- Job: clamps a suspension guide tube to an aluminium crown plate and closes the tube's upper end.
- Datum: the crown's top face, on the tube's axis.
- The tube's M24 × 1.5 thread stands 11 mm out of a 25 mm hole in the crown. Its collar bears on the crown from below.
- A sliding rod inside the tube can rise to 12 mm above the datum and must never touch.
- A damper bracket begins 24 mm from the axis.
- Clamp force: 35 kN, so that the joint stays shut when the tube is bent with 135 N m.
- Tightened with an open spanner from the side.
- Rain and road spray; the tube holds plain bushes.
- 480 a year.

With 480 a year, this should come off a bar lathe nearly complete. It is a blind nut in 6061-T6, 18 mm high, from 42 mm round bar, with a hexagon milled 36 mm across flats. Below the hexagon a round foot, 34 mm in diameter and 1 mm high, keeps the corners off the crown as the cap turns.

Aluminium is enough for the clamp force. About 10 mm of engaged M24 thread shears at some 56 MPa under 35 kN. The foot ring, from the 25 mm hole to 33 mm, presses on the crown with 96 MPa.

The tightening sets the size of the hexagon. With friction of 0.15, 35 kN takes about 155 N m; on two flats 30 mm apart, which a 34 mm round cap leaves only 16 mm wide, that would press the edges with some 300 MPa even with 12 mm of their height in the spanner, and 6061-T6 yields at about 276 MPa. Tightened before the damper bracket goes on, with 12 mm of its height in the spanner, the hexagon sees some 180 MPa, and its corners, 20.8 mm from the axis, clear the bracket by 3 mm.

The thread is 13.5 mm deep, so the cap seats on the crown before it runs out of thread on the 11 mm stud. The bore goes on to 16 mm, which leaves 4 mm above the rod at its highest. The closed 2 mm roof keeps rain off the rod and out of the bushes.

CAD program (build123d, mm):

```python
"""Guide cap. A blind nut, M24 x 1.5."""

from build123d import *

FINE_PITCH = 1.5
GUIDE_COLLAR = (34, 15)
GUIDE_THREAD = 24
GUIDE_CAP_H = 18
GUIDE_CAP_BAR = 42  # just holds the hexagon's corners
GUIDE_CAP_FLATS = 36
GUIDE_CAP_FOOT = 1
GUIDE_CAP_TAP = 13.5
GUIDE_CAP_ROOM = 16


def outline(*corners):
    """A sketch through corners (x, y) or (x, y, radius)."""
    with BuildSketch() as sketch:
        Polygon(*[c[:2] for c in corners], align=None)
        for x, y, radius in [c for c in corners if len(c) > 2]:
            fillet(sketch.vertices().sort_by_distance((x, y, 0))[0], radius)
    return sketch.sketch


def turned(*corners):
    """A half section about Z through corners (radius, z) or (radius, z, chamfer)."""
    points = []
    for k, corner in enumerate(corners):
        at = Vector(corner[:2])
        beside = [Vector(corners[j % len(corners)][:2]) for j in (k - 1, k + 1)]
        points += [at + (p - at).normalized() * corner[2] for p in beside] if len(corner) > 2 else [at]
    return Plane.XZ * outline(*[(p.X, p.Y) for p in points])


def turn(*corners, mode=Mode.ADD):
    revolve(turned(*corners), Axis.Z, mode=mode)


r, bar, stud, core = GUIDE_COLLAR[0] / 2, GUIDE_CAP_BAR / 2, GUIDE_THREAD / 2, (GUIDE_THREAD - FINE_PITCH) / 2
with BuildPart() as cap:
    turn((stud, 0), (r, 0, 0.5), (r, GUIDE_CAP_FOOT), (bar, GUIDE_CAP_FOOT), (bar, GUIDE_CAP_H, 1.5), (0, GUIDE_CAP_H), (0, GUIDE_CAP_ROOM), (core, GUIDE_CAP_ROOM), (core, GUIDE_CAP_TAP), (stud, GUIDE_CAP_TAP))
    with BuildSketch():
        RegularPolygon(GUIDE_CAP_FLATS / 2, 6, major_radius=False)
    extrude(amount=GUIDE_CAP_H, mode=Mode.INTERSECT)

result = cap.part
```
